Motion-capture cameras watch a black frame turning inside a clear ball, and must tell its two ends apart. One end carries an irregular, lobed lump about 23 mm long. Design the marker for the other end, so that the two are never confused, from whatever side they are seen.

It stands on a round post, 6 mm across and 3.2 mm in bore. A 2.9 mm tapping screw for plastics comes up through the post and reaches 9 mm above its top, which is the datum. Nothing else touches the marker.

The frame tumbles without end, and bumps reach 7 g. Hands reach in when the ball is open, so leave no sharp edges. Two a year, used indoors.

The other marker is long and irregular, so this one is a short cone. It looks the same from all round its axis, and its narrow end shows which way it points.

It is 14 mm high and tapers from 13.5 to 4 mm, before both edges are rounded by 1.5 mm for the hands that reach in.

At two a year I print it in PA12 powder, standing on its foot. That needs no tool, the material is naturally pale against the black frame, and it holds a tapping screw well.

A 2.3 mm pilot hole runs 10 mm up from the foot, 1 mm beyond the screw's tip, so the screw pulls the foot down onto the post before it bottoms. At the hole's end the cone still has about 2.2 mm of wall. The marker weighs about 1 g, so a 7 g bump loads the screw with less than 0.1 N.

The model, in CadQuery:

```python
"""Cone marker."""

import cadquery as cq

TAPPING = (2.9, 32)
TAPPING_PILOT = 2.3
FRAME_FLOOR = 3
MARKER_POSTS = (15, 20)
CONE_D, CONE_H, CONE_TIP, CONE_EDGE = 13.5, 14, 4, 1.5  # before its foot and tip are rounded


def marker_pilot(marker, post):
    """The hole for a marker's screw, which comes up through the frame's flange and the post."""
    depth = TAPPING[1] - FRAME_FLOOR - post + 1
    return marker.cut(cq.Workplane("XY").circle(TAPPING_PILOT / 2).extrude(depth))


marker = (
    cq.Workplane("XZ")
    .polyline([(0, 0), (CONE_D / 2, 0), (CONE_TIP / 2, CONE_H), (0, CONE_H)])
    .close()
    .revolve(360, (0, 0), (0, 1))
    .edges("%CIRCLE")
    .fillet(CONE_EDGE)
)
marker = marker_pilot(marker, MARKER_POSTS[1])

result = marker
```
